This block hangs under a rotating tube and carries a horizontal slide. Datum: rotation axis, mid-height; y to the back.

Above and below, a 12 mm plate, 91 mm wide, covers y = -46 to 113. M6 screws through both plates pass at x = ±33, y = -33 and 58. Each plate also takes two 6 mm dowels: upper at (-33, -16) and (33, 42), lower at (33, -16) and (-33, 42). Keep the plates at most 60 mm apart.

The slide's end face stands at x = -46 and must bear on the block alone, not on the plates. It has M5 threads at y = 81 and 93, 17 mm above and below mid-height, and dowels at y = 104, same heights, which stand out 8 mm. Its screws can only come from the block's side.

The slide pulls with 13 N m. A 3 mm lead enters at the back, through a push-in grommet for a 14 mm hole, and leaves downward on the axis. It all swings, so keep it light. 60 a year.

The slide's screws start inside the block and the lead turns down inside it, so the block is a frame: 6061 bar, 52 mm high, with a 52 x 141 mm window right through.

The side walls are 14 mm, which leaves 3.7 mm beside the M6 holes. The end walls are 6 mm. On the slide's side a pad brings the wall to 20 mm. Its face is 46 mm from the axis and the plates end at 45.5 mm, so the slide touches only the pad. A ramp leads from the 80 mm wide body to the pad.

Four M5 screws seat on the pad's inner face. Their heads and the driver come in through 9.5 mm holes in the opposite wall. 13 N m over 34 mm loads each with about 190 N.

Dowels give position: reamed holes for the plates, a hole and a slot for the slide. The slide's dowels stand out 8 mm. A slot 8 mm deep would leave no room beyond them: one that is a few tenths too long would hold the slide off the pad. In a hole reamed 8 mm deep and drilled on at 5.8 mm, only the dowel's chamfer would have room. So the slot is 10 mm deep, and the hole is reamed to 10 mm and drilled on to 12 mm; the wall is 20 mm. The lead enters by a 14 mm hole at the back. Milled, tumbled, anodised.

CAD program (CadQuery, mm):

```python
"""End block."""

import cadquery as cq


def both(*sizes):
    return [side * size for size in sizes for side in (-1, 1)]


def grid(xs, ys):
    return [(x, y) for x in xs for y in ys]


CLEAR = {3: 3.4, 4: 4.5, 5: 5.5, 6: 6.6, 8: 9}
SINK = {3: 6.5, 4: 8.2, 5: 9.5, 6: 11, 8: 14.5}
CORNER_R = {10: 5.5, 14: 7.5, 16: 9}  # inside corners, by the end mill that leaves them
DOWEL, DOWEL_L = 6, 16
DOWEL_ROOM = 2  # beyond the slide's dowels, so that a long one can't hold the slide off the pad
DOWEL_SLOT = (8, 6.04)  # takes the second m6 dowel of a pair, so that their distance may stray; the width holds within 0.02
SENSOR_WAY_D = 14
END_W, END_BLOCK_W, END_BLOCK_H = 92, 80, 52
END_BACK, END_WALL, END_R = 113, 12, 4
END_STEP, END_RAMP = 50, 20
END_BOLTS = grid(both(END_BLOCK_W / 2 - 7), [7 - END_BLOCK_W / 2, END_STEP + 8])
END_PINS = {side: [(side * x, y) for x, y in zip(both(END_BLOCK_W / 2 - 7), (-16, 42))] for side in (1, -1)}
RADIAL_BOLTS = grid([END_BACK - 20, END_BACK - 32], both(17))
RADIAL_PINS = grid([END_BACK - 9], both(17))


def drilled(plane, offset, points, d, depth):
    """Cylinders to cut away, from the offset plane along its normal, or against it if depth is negative."""
    return cq.Workplane(plane).workplane(offset=offset).pushPoints(points).circle(d / 2).extrude(depth)


def reamed(plane, offset, points, way, depth=DOWEL_L / 2):
    """A blind dowel hole, drilled deeper than the reamer goes."""
    return drilled(plane, offset, points, DOWEL, way * depth).union(
        drilled(plane, offset, points, DOWEL - 0.2, way * (depth + 2))
    )


half = END_BLOCK_W / 2
length = END_BACK + half
middle = (END_BACK - half) / 2

block = (
    cq.Workplane("XY", origin=(0, middle, 0))
    .box(END_BLOCK_W, length, END_BLOCK_H)
    .edges("|Z and <Y")
    .fillet(END_R)
)

# the pad that the radial slide is screwed to
pad = (
    cq.Workplane("XY")
    .polyline([(-half, END_STEP - END_RAMP), (-half, END_BACK), (-END_W / 2, END_BACK), (-END_W / 2, END_STEP)])
    .close()
    .extrude(END_BLOCK_H / 2, both=True)
)
block = block.union(pad)

window = (
    cq.Workplane("XY", origin=(0, middle, 0))
    .box(END_BLOCK_W - 2 * END_WALL - 4, length - END_WALL, END_BLOCK_H)
    .edges("|Z")
    .fillet(CORNER_R[16])
)
block = block.cut(window)

block = block.cut(drilled("XY", END_BLOCK_H / 2, END_BOLTS, CLEAR[6], -END_BLOCK_H))
for side in (1, -1):
    block = block.cut(reamed("XY", side * END_BLOCK_H / 2, END_PINS[side], -side))

# Goes over two dowels: the reamed hole locates, and the slot that points at it keeps the piece from turning.
slot = (
    cq.Workplane("YZ")
    .workplane(offset=-END_W / 2)
    .pushPoints(RADIAL_PINS[1:])
    .slot2D(*DOWEL_SLOT, angle=90)
    .extrude(DOWEL_L / 2 + DOWEL_ROOM)
)
block = block.cut(slot)
block = block.cut(reamed("YZ", -END_W / 2, RADIAL_PINS[:1], 1, DOWEL_L / 2 + DOWEL_ROOM))

block = block.cut(drilled("YZ", -END_W / 2, RADIAL_BOLTS, CLEAR[5], END_W / 2))
block = block.cut(drilled("YZ", half, RADIAL_BOLTS, SINK[5], -half))  # the screws and their driver pass here
block = block.cut(drilled("XZ", -END_BACK, [(0, 0)], SENSOR_WAY_D, END_WALL))  # for the pilot laser's lead

result = block
```
